- Job: one of four uprights that carry the upper deck of a camera robot's pedestal above its floor plate.
- Datum: middle of the floor plate's upper face. The deck's underside lies at z = 395. The posts stand at x = ±245, y = ±200.
- Both plates are 20 mm steel. The deck has a window whose edge runs at y = 245.
- Ballast plates 400 wide slide in along y between the posts, so x = ±205 must stay free.
- Load on each post in the hardest moves: 20 kN up or down, with 4 kN sideways at the deck, reversing with the robot's moves. Sway shows in the picture, so stiffness matters.
- Dry, indoors, behind panels.
- 240 a year.

Stiffness against sway decides this piece, because the forces are small for steel. A square hollow section is equally stiff both ways and gives a flat end all round to weld to each plate. I take 70 × 70 × 6 in S235, sawn square to 395 mm and painted.

With both ends held, 4 kN sideways bends it by 4,000 × 395 / 2 = 790 N m. Over 27,200 mm³ that is 29 MPa. The 20 kN adds 14 MPa over 1,440 mm². The deck moves about 0.1 mm if the plates hold the ends stiffly.

At x = 245 the inner face stands at 210, 5 mm outside the ballast's free way. Toward the deck's window the face lies at y = 235, which leaves 10 mm of plate for the weld. The post needs no holes, so the saw cut is the only step before welding.

The part in CadQuery (millimetres):

```python
"""Post. The origin is the middle of its lower end, on the floor plate's upper face; the four copies are moved to x = ±245, y = ±200."""

import cadquery as cq

PLATE = 20
FLOOR_PLATE_Z = 302
DECK_Z = 717
POST = 70
POST_WALL = 6

POST_LENGTH = DECK_Z - FLOOR_PLATE_Z - PLATE
w = POST
h = POST
wall = POST_WALL
length = POST_LENGTH

bore = (
    cq.Workplane("XY")
    .rect(w - 2 * wall, h - 2 * wall)
    .extrude(length)
    .edges("|Z")
    .fillet(wall)
)

tube = (
    cq.Workplane("XY")
    .rect(w, h)
    .extrude(length)
    .edges("|Z")
    .fillet(2 * wall)
    .cut(bore)
)

result = tube
```
